Three cross pieces hold the two top rails of a robot's equipment cage apart and keep the cage from leaning sideways. The rails are 40 mm square steel tubes with 820 mm between their inner faces, and at each tie a pair of posts 958 mm high stands under them. When the robot corners or brakes on a slope, a pair of posts may see 900 N sideways at the top; take their feet as hinged. It is indoors under the roof but gets condensation, and the yearly need is 450.

With hinged feet, the corners at the top do all the work. Each post brings 450 N x 0.958 m = 431 N m into the end of the tie. Square tube 40 x 40 x 2 has a section modulus of about 3,600 mm³, which gives 120 MPa, half the yield of S235. A flat strip would hold the distance but not the angle.

The 40 mm height matches the rails, so the tube can be welded all round and its top lies level with theirs. It is sawn square to 820 mm and needs no other shaping at the ends.

Once welded, both ends are shut. A single 5 mm hole in the bottom wall, halfway along the tube, lets the air out during welding and in the coating oven. Sideways load bends the tie least at its middle, so the hole costs no strength there. In the top wall it would let in condensation that drips from the roof, which could not drain and would rust the tube from inside.

A bulkhead of 1.5 mm sheet stands under the middle tie, with its top edge along the tube's centre line. It would leave a hole on that line only a 1.75 mm slit on each side, so the hole lies 10 mm to the rear, away from the electrical boxes on the bulkhead's front. All three ties are alike, and each is welded in with its hole down and to the rear.

CAD program (CadQuery, mm):

```python
"""Top tie."""

import cadquery as cq

TUBE = 40
CAGE_Y = 430
CAGE_WALL = 2
TIE_L = 2 * CAGE_Y - TUBE
VENT = 5  # lets air out of closed tubes in welding and coating
VENT_Y = -10  # to the robot's rear, clear of the bulkhead under the middle tie


def box_tube(length, width, height, wall):
    """A length of hollow section along x, about the origin."""
    outer = cq.Workplane("XY").box(length, width, height).edges("|X").fillet(1.5 * wall)
    inner = (
        cq.Workplane("XY")
        .box(length, width - 2 * wall, height - 2 * wall)
        .edges("|X")
        .fillet(0.5 * wall)
    )
    return outer.cut(inner)


tie = box_tube(TIE_L, TUBE, TUBE, CAGE_WALL)
vent = (
    cq.Workplane("XY", origin=(0, VENT_Y, -TUBE / 2))
    .circle(VENT / 2)
    .extrude(CAGE_WALL)
)
tie = tie.cut(vent)  # faces down, so that no water drips in

result = tie
```
